A tape drive pulls the tape out of its cartridge by a small pin. Datum: the pin's middle, on its axis.

The drive fixes these sizes: 19 mm overall, heads Ø3 × 1.4 mm, and next to each a picker groove of Ø1.6 × 1.3 mm. The tape, 12.65 mm wide and 8 µm thick, is wrapped round the middle. A soft liner and a clip, 12.6 mm long, hold it there and add 0.65 mm to the radius. Tape and clip must not move into the grooves, and the clip should not stand out beyond the pin.

The picker holds both grooves and pulls with up to 15 N. On its return the pin drops into round seats of Ø3.2 mm in the case, past wire springs that ride over the heads. It lives in 10 to 80% humidity. One million a year.

Every surface is round, so the pin is turned from bar, in stainless 303, which cuts cleanly and doesn't rust here. Tumbling takes off burrs that could nick the tape.

Between the grooves and the tape stand two collars, 0.35 mm thick and 12.9 mm apart. They leave the tape 0.25 mm of side play and keep the clip out of the grooves. The core is Ø1.4 mm. Tape, liner and clip then reach Ø2.7 mm, inside the Ø3.2 mm collars.

Held at the grooves' middles, 7.45 mm from the centre, the core sees 7.5 × (7.45 − 3.16) = 32 N·mm at 15 N. Over a section modulus of 0.27 mm³ that is 119 MPa, which 303 carries.

A 0.2 mm chamfer on each head helps it into its seat and under the spring.

The part in CadQuery (millimetres):

```python
"""Leader pin."""

import cadquery as cq

PIN_L, PIN_HEAD_D, PIN_HEAD_L, NECK_D, NECK_L, COLLAR_D, COLLAR_T = 19, 3, 1.4, 1.6, 1.3, 3.2, 0.35
CORE_D, PIN_CHAMFER = 1.4, 0.2

# Two heads, two picker grooves, and the tape seat between collars
head, collar = PIN_L / 2 - PIN_HEAD_L, PIN_L / 2 - PIN_HEAD_L - NECK_L
half = [
    (0, PIN_L / 2),
    (PIN_HEAD_D / 2 - PIN_CHAMFER, PIN_L / 2),
    (PIN_HEAD_D / 2, PIN_L / 2 - PIN_CHAMFER),
    (PIN_HEAD_D / 2, head),
    (NECK_D / 2, head),
    (NECK_D / 2, collar),
    (COLLAR_D / 2, collar),
    (COLLAR_D / 2, collar - COLLAR_T),
    (CORE_D / 2, collar - COLLAR_T),
]
other_half = [(r, -z) for r, z in reversed(half)]

result = (
    cq.Workplane("XZ")
    .polyline(half + other_half)
    .close()
    .revolve(360, (0, 0), (0, 1))
)
```
